Each flank of an indoor robot shows its state by a glowing blue ring, 600 rings a year. Measured from the ring's centre, a round circuit board, 160 mm across and 1.6 mm thick, lies on the same 3 mm body cover and shines outward from its rim; behind the cover, 3.4 mm holes on an 89 mm radius at 60, 180 and 300 degrees are open to screws from inside. The cover is flat up to 70 mm above the centre; from there it curves inward, and at the height of the ring's top it has fallen back by 2.4 mm. A cap 188 mm across and 2 mm thick closes the front, and nothing may show on it. The ring may stand out by 10 mm and be 220 mm across, and gets scraped by door frames now and then.

The board shines into the ring from inside, so the ring must spread the light and let it out at the rim and face. Opal acrylic does that, and the laser leaves a clean edge. A flat ring also needs no mould. But its back does not follow the cover's curve: behind the top a gap opens to 2.4 mm, and bare light would escape there. So once the ring is screwed on, a bead of black neutral-cure silicone closes this gap, along the rim for 50 degrees to each side of the top.

It is 8 mm thick, with a 168 mm bore that leaves 4 mm all round the board. The outside is 215 mm across. Beyond the 188 mm cap, a face 13.5 mm wide stays visible, together with the whole rim.

Three M3 threads on the 89 mm radius take screws from behind the cover. An M3 x 10 enters by about 7 mm. The holes run right through, but lie under the cap, so none can be seen. They sit 3.5 mm from the bore, which keeps them out of the visible band. Acrylic cracks under a hard scrape, so this is a part to keep as a spare. To change it, the bead is cut through with a knife, and the new ring gets a fresh one.

The part in FreeCAD (millimetres):

```python
"""Light ring. Once it is screwed on, black silicone closes the gap behind its top, which is at +x."""

import math
import FreeCAD as App
import Part
from FreeCAD import Vector

DISC_D = 215
DISC_BORE = 168
DISC_T = 8
DISC_SCREW_R = 89


def sin(a):
    return math.sin(math.radians(a))


def cos(a):
    return math.cos(math.radians(a))


def ring(r, angles, z=0):
    return [Vector(r * cos(a), r * sin(a), z) for a in angles]


def hole(shape, d, depth, places):
    return shape.cut([Part.makeCylinder(d / 2, depth, p, Vector(0, 0, -1)) for p in places])


DISC_ANGLES = (60, 180, 300)

diffuser = Part.makeCylinder(DISC_D / 2, DISC_T)
diffuser = diffuser.cut(Part.makeCylinder(DISC_BORE / 2, DISC_T))
diffuser = hole(diffuser, 3, DISC_T, ring(DISC_SCREW_R, DISC_ANGLES, DISC_T))

result = diffuser
Part.show(result)
```
